Where a robot's tool unplugs from the arm, two vacuum lines and a 15 kV lead come out of the hollow arm and must turn downward. Design the block that does this.

Datum is a point on the arm's front face; x right, z up. The wall has an opening from x = -19 to 13 and z = 25 to 47, and M4 threads, 5 deep, at x = ±11, z = 54. Inside, the tubes end in M7 fittings, 9.8 across. The lead is 5 thick and ends in an insulated socket, M16 x 1.5, with a 22 mm shank and a 20 mm hexagon.

Below, the tool's tubes use G1/8 fittings with 13 mm hexagons; its high-voltage plug is 17 across. The wrist underneath stands 8 further out than the arm's face.

Keep within x = -24 to 20 and below z = 63, where the grommet for the wrist's own lines begins. No airway under 3 mm. 60 a year.

Two crossing drillings make each bend, so a solid block of aluminium 6061 does the job without any pipework. It is 40 wide, 60 high and 44 deep, milled and anodised.

Three outlets in a row would need 13 + 20 + 13 = 46 mm, more than the width. I stagger them: one air outlet and the socket 18 mm out from the arm, the other air outlet at 36. At 18 mm the plug passes 1.5 mm in front of the wrist.

The two inlets are only 8 mm apart sideways, so I also set them 8 mm apart in height. That makes 11.3 between centres, and the 9.8 mm fittings clear each other. Airways are 4 mm from the inlets and 5.5 down to the outlets.

The lead can't turn a sharp corner. A pocket 10 wide, 20 high and 22 deep in the rear face lets it bend down into the socket.

Two M4 screws hold the block above the opening, with heads sunk 9 mm so that 40 mm screws fill the arm's threads.

The model, in OpenSCAD:

```openscad
// Tool coupler. The tool's lines unplug here. Two drilled airways and the charging lead come out of the arm and turn downward.

$fn = 96;
eps = 0.01;

G18 = 9.73;  // G1/8 air port, ISO 228
G18_PITCH = 0.907;
FINE = 1;  // pitch of the M7 inlets
PANEL_PITCH = 1.5;  // pitch of the M16 socket
CLEARANCE = 4.5;  // M4
COUNTERBORE = 8;
DRILL_POINT = 0.3;  // its length over the diameter, at 118 degrees
BULKHEAD = 16;
BULKHEAD_SHANK = 22;
MINI_PORT = 7;
GALLERY = 4;
PORT_THREAD = 5;
COUPLER_WIDTH = 40;
COUPLER_DEPTH = 44;
COUPLER_HEIGHT = 60;
COUPLER_SCREWS = [[-11, 54], [11, 54]];  // x, z
COUPLER_SINK = 9;
COUPLER_WAYS = [[-12, -18, 32], [-4, -36, 40]];  // x, y of the outlet and z of the inlet: the cups' vacuum, the label's
// the charging lead bends down to its socket in a pocket: z, width, height
COUPLER_CHARGE = [8, -18];
LEAD_POCKET = [35, 10, 20];
LEAD_POCKET_DEPTH = 22;
AIRWAY = 5.5;

module slot(u, v, width, height, radius) {
    translate([u, v])
        offset(r = radius) offset(delta = -radius)
            square([width, height], center = true);
}

// Drills down from z = 0.
module drilled(diameter, depth) {
    translate([0, 0, -depth])
        cylinder(d = diameter, h = depth + eps);
}

// A blind thread, with its core hole three pitches deeper.
module tapped(size, depth, pitch) {
    drilled(size, depth);
    drilled(round(10 * (size - pitch + 0.01)) / 10, depth + 3 * pitch);
}

// A drilling with its drill's point.
module airway(diameter, depth) {
    rotate_extrude()
        polygon([
            [0, -depth - DRILL_POINT * diameter],
            [diameter / 2, -depth],
            [diameter / 2, eps],
            [0, eps]
        ]);
}

module counterbored(depth, sink) {
    drilled(CLEARANCE, depth + eps);
    drilled(COUNTERBORE, sink);
}

module lead_pocket() {
    slot(COUPLER_CHARGE[0], LEAD_POCKET[0], LEAD_POCKET[1], LEAD_POCKET[2], 4.5);
}

difference() {
    rotate([90, 0, 0])
        linear_extrude(COUPLER_DEPTH)
            slot(0, COUPLER_HEIGHT / 2, COUPLER_WIDTH, COUPLER_HEIGHT, 2);

    for (way = COUPLER_WAYS) {
        // inlet
        translate([way[0], 0, way[2]]) rotate([-90, 0, 0]) {
            tapped(MINI_PORT, PORT_THREAD + 2, FINE);
            airway(GALLERY, -way[1]);
        }
        // outlet
        translate([way[0], way[1], 0]) rotate([180, 0, 0]) {
            tapped(G18, 8, G18_PITCH);
            airway(AIRWAY, way[2] + AIRWAY / 2);
        }
    }

    // charging socket and its lead
    translate([COUPLER_CHARGE[0], COUPLER_CHARGE[1], 0]) rotate([180, 0, 0])
        tapped(BULKHEAD, BULKHEAD_SHANK + 2.5, PANEL_PITCH);
    translate([0, eps, 0]) rotate([90, 0, 0])
        linear_extrude(LEAD_POCKET_DEPTH + eps)
            lead_pocket();

    // screws
    for (screw = COUPLER_SCREWS)
        translate([screw[0], -COUPLER_DEPTH, screw[1]]) rotate([90, 0, 0])
            counterbored(COUPLER_DEPTH, COUPLER_SINK);
}
```
